Two air hoses slide through a plastic guide ring as a robot's elbow moves. The ring must stand well off the elbow housing, so that the hoses cross above a cable conduit. What holds it there?

- Housing side: an M8 thread through a 12 mm boss, with a flat seat 14 mm across.
- Ring side: the ring's round foot is 12 mm across and held by one central M4 screw, which reaches 4.5 mm into its support. The hoses' centre line lies 25 mm beyond the foot.
- That centre line must be at least 90 mm from the housing's seat.
- The hoses may snag and pull sideways with 50 N.
- Hoses and conduit pass close by, so there is little room for a spanner and no place for sharp corners.
- One per robot, 1,000 robots a year.

A round post gives the hoses no corner to catch on. I turn it in one piece from 12 mm free-cutting steel bar and blacken it.

The body is 76 mm long, which puts the hoses 101 mm from the seat. An M8 end 12 mm long fills the boss: a 2.5 mm relief under the shoulder lets the post seat squarely, and the other 9.5 mm are threaded. The far end has an M4 thread for the ring.

Flats would need a spanner, so I drill a 4 mm cross hole 12 mm above the seat, and a bar through it tightens the post. The weakest place is the 6.2 mm relief. If it took the whole 50 N × 101 mm alone, it would see 5,050 / 23.4 = 216 MPa, below the yield of cold-drawn bar. In use the tightened shoulder takes much of that.

The model, in FreeCAD:

```python
"""Hose stay."""

import FreeCAD as App
import Part
from FreeCAD import Vector

LEAD = 0.5  # lead-in chamfers
PITCH = {3: 0.5, 4: 0.7, 5: 0.8, 6: 1, 8: 1.25, 12: 1.75}
STAY_D = 12
STAY_L = 76
STAY_THREAD = (8, 1.25, 12)


def spin(profile):
    """Revolves (radius, height) points about the Z axis."""
    points = [Vector(r, 0, z) for r, z in profile]
    face = Part.Face(Part.makePolygon(points + points[:1]))
    return face.revolve(Vector(0, 0, 0), Vector(0, 0, 1), 360)


def tapped(point, way, d, depth):
    pitch = PITCH[d]
    thread = Part.makeCylinder(d / 2, depth, point, way)
    core = Part.makeCylinder((d - pitch) / 2, depth + 2.5 * pitch, point, way)
    return thread.fuse(core)


STAY_RELIEF = (STAY_THREAD[0] - 1.8, 2 * STAY_THREAD[1])
STAY_PROFILE = [
    (0, -STAY_THREAD[2]),
    (STAY_THREAD[0] / 2 - 1, -STAY_THREAD[2]),
    (STAY_THREAD[0] / 2, 1 - STAY_THREAD[2]),
    (STAY_THREAD[0] / 2, -STAY_RELIEF[1]),
    (STAY_RELIEF[0] / 2, -STAY_RELIEF[1]),
    (STAY_RELIEF[0] / 2, 0),
    (STAY_D / 2 - LEAD, 0),
    (STAY_D / 2, LEAD),
    (STAY_D / 2, STAY_L - LEAD),
    (STAY_D / 2 - LEAD, STAY_L),
    (0, STAY_L),
]
STAY_END_TAP = tapped(Vector(0, 0, STAY_L), Vector(0, 0, -1), 4, 7)
STAY_TOMMY = Part.makeCylinder(4 / 2, STAY_D + 4, Vector(-STAY_D / 2 - 2, 0, 12), Vector(1, 0, 0))

stay = spin(STAY_PROFILE)
stay = stay.cut(STAY_END_TAP).cut(STAY_TOMMY)

result = stay.removeSplitter()
Part.show(result)
```
